The bulb of a small desk lamp needs a clear ring round it, to catch the glow and keep fingers off from the sides. The ring is held only by the lamp's flat head, a 4 mm thick sheet on the bulb's centre line.

That sheet has two parallel slits, one each side of the bulb. Each is 1.6 mm wide with round ends, and its straight part is 45.4 mm long. Their inner walls are 67.6 mm apart. The ring must go in after the head is built, and should centre itself.

The bulb is 0.9 W with an 11 mm globe, and its glass gets to about 75 °C. The ring hangs at the far end of a tippy arm, so 3 g is the limit. We make 100 lamps a year and have no moulds.

A rigid ring could never enter two closed slits, so this is a flat strip of film that becomes a ring only once it is threaded. Clear polyester, 0.15 mm thick, bends to this radius by hand and springs outward into a round shape. The band weighs about 2 g.

The strip is 45 mm wide, which leaves 0.4 mm of play in the straight part of the slits, so their ends hold it in place. It is about 213 mm long and closes to 68 mm across. At that size it lies against the inner walls of both slits and centres itself on the bulb. The ends meet with a 0.2 mm gap, to be taped, just beside one slit and clear of the wood.

A laser cuts the outline flat, with no tool to pay for. The film stays 28 mm from the globe, so I expect it to run far cooler than the glass, but that should be measured.

The model, in CadQuery:

```python
"""Shade. A plain band of film, threaded flat through both slits and closed beside the rim; the ends of the slits keep it in place."""

import cadquery as cq

SHADE_D = 68
SHADE_H = 45
FILM = 0.15
SEAM_AT = 14
SEAM_GAP = 0.3
outer = SHADE_D / 2
thickness = FILM
height = SHADE_H
start = SEAM_AT + SEAM_GAP / 2
sweep = 360 - SEAM_GAP

band = (
    cq.Workplane("XZ")
    .moveTo(outer - thickness / 2, 0)
    .rect(thickness, height)
    .revolve(sweep, (0, 0, 0), (0, 1, 0))
    .rotate((0, 0, 0), (0, 0, 1), start)
)

result = band
```
